- Carries one rear castor of a wheeled walking trainer and bolts to the end of the base. One design serves both sides.
- Datum: the front end face, at the middle of the section.
- In front it butts against a flat flange. A sleeve covers its top and both sides for 45 mm, with 51 mm between the sleeve's sides and its top 12.5 mm above the datum.
- Two M8 bolts cross the sleeve at mid-height, 12 and 33 mm behind the datum. A spacer 12 mm across surrounds each.
- The castor stands 293 mm behind the datum, its seat 12.5 mm below it. Its M12 × 25 stem screws upward into a boss 20 mm across, which is welded into the leg and ground flush.
- Load: 1,000 N upward at the wheel, which may trail 30 mm further back.
- Used indoors on mopped floors.
- 600 a year.

The sleeve and the castor's seat fix a section 50 wide and 25 high, which is a stock tube. I take S235 with a 2.5 mm wall, sawn to 344 mm and drilled. The greatest bending is at the sleeve's end: 1,000 N × 278 mm / 2,720 mm³ = 102 MPa, 2.3 times under yield.

The bolt holes are 9 mm through both side walls. One wall is opened to 12.2 mm, so the spacer slides in from that side and stands against the far wall. The bolts then squeeze steel and not a hollow tube.

The castor's place follows the same idea. A 20.5 mm hole in the lower wall lets the boss in until it meets the upper wall. A 12.5 mm hole above it clears the end of the 25 mm stem. The tube runs 51 mm past the stem. Left open, its rear end would put sawn edges at the ankles of anyone walking behind and let mop water in. So I have that end deburred and closed with a ribbed plastic plug for a 50 × 25 × 2.5 mm tube, pressed in after painting; the boss leaves it 41 mm of room. All holes lie on the section's middle lines, so the leg fits either side.

The model, in build123d:

```python
"""Rear leg."""

from build123d import *

CLEAR = {3: 3.4, 4: 4.5, 5: 5.5, 6: 6.6, 8: 9, 10: 11}  # ISO 273 medium
TUBE_W, TUBE_H, TUBE_R = 50, 25, 3
WALL = 2.5
RAIL_REAR = 246
BASE_REAR = 596
FLANGE_T = 6
JOINT_HOLES = (12, 33)
REAR_JOINT = RAIL_REAR + FLANGE_T
CASTOR_Y = 545
STEM_HOLE = 12.5
CASTOR_NUT_HOLE = 20.5
CRUSH_HOLE = 12.2
HIGH = (Align.CENTER, Align.CENTER, Align.MAX)


def facing(at, way, across=None):
    """The place whose z axis points the given way."""
    return Location(Plane(origin=at, z_dir=way, x_dir=across))


def box_section(width, height, wall):
    with BuildSketch() as section:
        RectangleRounded(width, height, TUBE_R)
        RectangleRounded(width - 2 * wall, height - 2 * wall, max(TUBE_R - wall, 0.5), mode=Mode.SUBTRACT)
    return section.sketch


def bores(places, diameter, depth):
    """Holes in the part that is open, from each place down its z axis."""
    with Locations(*places):
        Cylinder(diameter / 2, depth, align=HIGH, mode=Mode.SUBTRACT)


with BuildPart() as leg:
    with BuildSketch(Plane.XZ):
        add(box_section(TUBE_W, TUBE_H, WALL))
    extrude(amount=REAR_JOINT - BASE_REAR)  # the rear end is deburred, and plugged after painting
    for diameter, depth in ((CLEAR[8], TUBE_W), (CRUSH_HOLE, WALL)):
        bores([facing((TUBE_W / 2, y, 0), (1, 0, 0)) for y in JOINT_HOLES], diameter, depth)
    bores([(0, CASTOR_Y - REAR_JOINT, TUBE_H / 2)], STEM_HOLE, TUBE_H)
    bores([facing((0, CASTOR_Y - REAR_JOINT, -TUBE_H / 2), (0, 0, -1))], CASTOR_NUT_HOLE, WALL)

result = leg.part
```
